Dust and knocks in the post must be kept off an optical encoder on the rear of a 20 mm square motor. The motor's rear face is the datum. The encoder's base is 17.95 mm across and has M1.6 threads facing outward on two opposite sides, 4 mm up. Above it lies a 17.6 mm board with its top at 12 mm, and screw heads on that board reach 13.3 mm. A plug header, 11.75 mm wide, stands on the board from 0.9 to 6.4 mm off the axis, in line with one of the threads. Its top is at 15.5 mm, and its plug goes in from the side. The cover goes on last, from behind, and comes off for service. It must stay inside the motor's square. IP30 is enough, and 20,000 are needed a year.

The cover has to slide closely over the base and take a knock without touching the glass disc inside. I turn it from 6061 bar, 20 mm outside and 18 mm inside, which leaves a stiff 1 mm wall and 0.05 mm of play on the base. Black anodising protects it.

It is 14.5 mm long with a 0.8 mm end, so the inside clears the screw heads by 0.4 mm. The header stands taller than that. A window 14 mm wide is therefore milled through the end and the side wall, 2.6 mm deep. The cover then passes over the header from behind, and the plug still enters from the side.

Two M1.6 countersunk screws hold it, 4 mm from the open end. Their countersinks are 0.8 mm deep in the 1 mm wall, so the heads lie 0.1 mm inside the motor's square.

The model, in build123d:

```python
"""Encoder cover."""

from build123d import *

M1_6_CLEAR = 1.8
LEAD_IN = 0.3
EDGE = 0.2
COVER_D, COVER_L = 20, 14.5
COVER_BORE, COVER_END = 18, 0.8
WINDOW_W, WINDOW_DEEP = 14, 2.6
WINDOW_END, WINDOW_R = 0.4, 1.5  # its inner end, from the axis
COVER_SCREW_AT, COVER_SINK_D = 4, 3.4
ON_BASE = (Align.CENTER, Align.CENTER, Align.MIN)


def rim(part, d, z):
    """The round edge of that diameter at that height."""
    return part.edges().filter_by(GeomType.CIRCLE).filter_by(lambda e: abs(2 * e.radius - d) < 1e-3 and (e.arc_center - Vector(0, 0, z)).length < 1e-3)


with BuildPart() as cover:
    Cylinder(COVER_D / 2, COVER_L, align=ON_BASE)
    Cylinder(COVER_BORE / 2, COVER_L - COVER_END, align=ON_BASE, mode=Mode.SUBTRACT)
    chamfer(rim(cover, COVER_BORE, 0), LEAD_IN)
    chamfer(rim(cover, COVER_D, 0) + rim(cover, COVER_D, COVER_L), EDGE)
    with BuildSketch(Plane.XY.offset(COVER_L)), Locations((-WINDOW_END, 0)):
        RectangleRounded(COVER_D, WINDOW_W, WINDOW_R, align=(Align.MAX, Align.CENTER))
    extrude(amount=-WINDOW_DEEP, mode=Mode.SUBTRACT)
    with Locations(*[Plane((way * COVER_D / 2, 0, COVER_SCREW_AT), z_dir=(way, 0, 0)) for way in (1, -1)]):
        CounterSinkHole(M1_6_CLEAR / 2, COVER_SINK_D / 2, 2, 90)

result = cover.part
```
